This part is the body of a single-use 384-well PCR plate. It carries the wells and is what robots hold. Heights are from the base, positions from the centre.

- Footprint 127.76 x 85.48 mm; flange 2.41 mm high, flat ledge 1.27 mm or wider.
- Wells: 16 x 24 at 4.5 mm pitch, of polypropylene injected into the moulded body's holes. Their collars are 3.8 mm across at heights 8.7 and 10.2, and 3.7 mm at 9.45. Flanges 4.1 mm across bear on the faces at 8.7 and 10.2.
- Well tips end at 1.4, rims at 10.6. Stacked plates rest body on body, centred, with tips clear of 0.15 mm film on the rims below.
- Fingertips 3.5 mm wide enter the sides above height 6, at ±40 mm (long sides) and ±32 mm (short sides).
- The A1 corner is recognisable.
- Squeeze on the long sides: 26 N by robot, 70 N by hand.
- -80 to 121 °C.
- 2 million a year.

The collars fix a deck 1.5 mm thick with webs of only 0.7 mm between holes, so the material must be stiff and still hold its shape at 121 °C. Polycarbonate does both, and injection moulding suits 2 million a year.

The skirt matches the deck's 1.5 mm and has 1.5° of draft. Each hole's waist is where pins from the two mould halves meet. The windows run out through the deck's edge with 3° of draft, so they need no slides.

Inside the foot, a step 0.75 mm above the base rests on the deck below. Tips then clear the rims by 1.4 - 0.4 - 0.75 = 0.25 mm, enough for the film. Eight small ribs centre the stack with under 0.3 mm of play a side.

Three corners of skirt and deck are cut, and the square one marks A1. The foot keeps all four round corners.

CAD program (CadQuery, mm):

```python
"""Frame."""

from math import radians, sqrt, tan
import cadquery as cq

WALL, DRAFT = 1.5, 1.5
BLEND_R, INSIDE_CORNER_R = 0.4, 0.7
FOOT_L, FOOT_W, FOOT_H = 127.76, 85.48, 2.41
FOOT_CORNER_R, FOOT_EDGE_R = 3.2, 0.4
SKIRT_L, SKIRT_W = 123.5, 81.2
CORNER_CUT, SKIRT_CORNER_R = 4, 1.2
DECK_Z, DECK_EDGE_R = 10.2, 0.3
UNDER_Z = DECK_Z - WALL
WINDOW_X, WINDOW_Y, SILL_Z = 40, 32, 5
WINDOW_W, WINDOW_DEPTH, WINDOW_DRAFT = 4.7, WALL + 0.3, 3
COLUMNS, ROWS, PITCH = 24, 16, 4.5
HOLE_D, WAIST_D, WAIST_Z = 3.8, 3.7, DECK_Z - WALL / 2
RIM_Z = 10.6
TIP_Z = 1.4
STACK_GAP = 0.25  # from the tips down to the rims below, room for their film
STEP_Z = TIP_Z - (RIM_Z - DECK_Z) - STACK_GAP
RIB_X, RIB_Y, RIB_W, RIB_OUT, RIB_LEAD_IN = 53, 26, 1, 0.55, 0.2


def lean(height):
    """How far a drafted wall leans in over a height."""
    return height * tan(radians(DRAFT))


def rounded_rectangle(length, width, radius):
    return cq.Sketch().rect(length, width).vertices().fillet(radius)


def skirt_outline(inset, radius):
    """Three corners are cut; the square one marks well A1."""
    return (
        cq.Sketch()
        .rect(SKIRT_L - 2 * inset, SKIRT_W - 2 * inset)
        .vertices(">X or <Y")
        .chamfer(CORNER_CUT - inset * (2 - sqrt(2)))
        .reset()
        .vertices()
        .fillet(radius)
    )


def wall_places(x, y, length, width):
    """Two places on each side of a rectangle, their y axes pointing outward."""
    up = (0, 0, 1)
    return ([cq.Location((a, b * width / 2, 0), up, 90 - 90 * b) for a in (-x, x) for b in (-1, 1)]
            + [cq.Location((a * length / 2, b, 0), up, -90 * a) for a in (-1, 1) for b in (-y, y)])


def frame_outside():
    foot = (
        cq.Workplane("XY")
        .placeSketch(rounded_rectangle(FOOT_L, FOOT_W, FOOT_CORNER_R))
        .extrude(FOOT_H, taper=DRAFT)
        .faces(">Z").edges().fillet(FOOT_EDGE_R)
    )
    skirt = (
        cq.Workplane("XY", origin=(0, 0, FOOT_H))
        .placeSketch(skirt_outline(0, SKIRT_CORNER_R))
        .extrude(DECK_Z - FOOT_H, taper=DRAFT)
    )
    body = foot.union(skirt)
    ledge = body.faces("|Z").faces(">Z[-2]").val()
    body = body.newObject(ledge.innerWires()[0].Edges()).fillet(BLEND_R)
    return body.faces(">Z").edges().fillet(DECK_EDGE_R)


def centring_rib():
    return (
        cq.Workplane("YZ")
        .polyline([
            (RIB_LEAD_IN - RIB_OUT, 0), (WALL / 2, 0), (WALL / 2, STEP_Z), (-RIB_OUT - lean(STEP_Z), STEP_Z),
            (-RIB_OUT, RIB_LEAD_IN),
        ])
        .close()
        .extrude(RIB_W / 2, both=True)
    )


def frame_hollow():
    """The open room under the deck."""
    length, width = FOOT_L - 2 * WALL, FOOT_W - 2 * WALL
    rib = centring_rib().val()
    step = (
        cq.Workplane("XY")
        .placeSketch(rounded_rectangle(length, width, FOOT_CORNER_R - WALL))
        .extrude(STEP_Z, taper=DRAFT)
        .faces(">Z").edges().fillet(BLEND_R)
    )
    upper = (
        cq.Workplane("XY", origin=(0, 0, STEP_Z))
        .placeSketch(skirt_outline(WALL - lean(FOOT_H - STEP_Z), INSIDE_CORNER_R))
        .extrude(UNDER_Z - STEP_Z, taper=DRAFT)
    )
    room = step.union(upper).faces(">Z").edges().fillet(BLEND_R)
    ribs = (
        cq.Workplane("XY")
        .pushPoints(wall_places(RIB_X, RIB_Y, length, width))
        .eachpoint(lambda loc: rib.moved(loc))
    )
    return room.cut(ribs)


def windows():
    """Each is drafted all round, so that the cavity shuts on the core behind it without a slide."""
    inset = 2 * lean(DECK_Z - FOOT_H)
    window = (
        cq.Workplane("back")
        .rect(WINDOW_W, 2 * WINDOW_DEPTH)
        .extrude(DECK_Z - SILL_Z, taper=WINDOW_DRAFT)
        .edges()
        .filter(lambda e: e.Center().z < -1 and abs(e.Center().x) > WINDOW_W / 4)
        .fillet(BLEND_R)
        .val()
    )
    return (
        cq.Workplane("XY", origin=(0, 0, DECK_Z))
        .pushPoints(wall_places(WINDOW_X, WINDOW_Y, SKIRT_L - inset, SKIRT_W - inset))
        .eachpoint(lambda loc: window.moved(loc))
    )


def hole_side():
    """Radius and height along a hole's wall, which is also the outside of a well's collar."""
    return [(HOLE_D / 2, UNDER_Z), (WAIST_D / 2, WAIST_Z), (HOLE_D / 2, DECK_Z)]


def waisted_hole():
    return (
        cq.Workplane("XZ")
        .polyline([(0, UNDER_Z), *hole_side(), (0, DECK_Z)])
        .close()
        .revolve(360, (0, 0, 0), (0, 1, 0))
    )


outside, hollow, cuts, hole = frame_outside(), frame_hollow(), windows(), waisted_hole().val()
holes = (
    cq.Workplane("XY")
    .rarray(PITCH, PITCH, COLUMNS, ROWS)
    .eachpoint(lambda loc: hole.moved(loc))
)

result = outside.cut(hollow).cut(cuts).cut(holes)
```
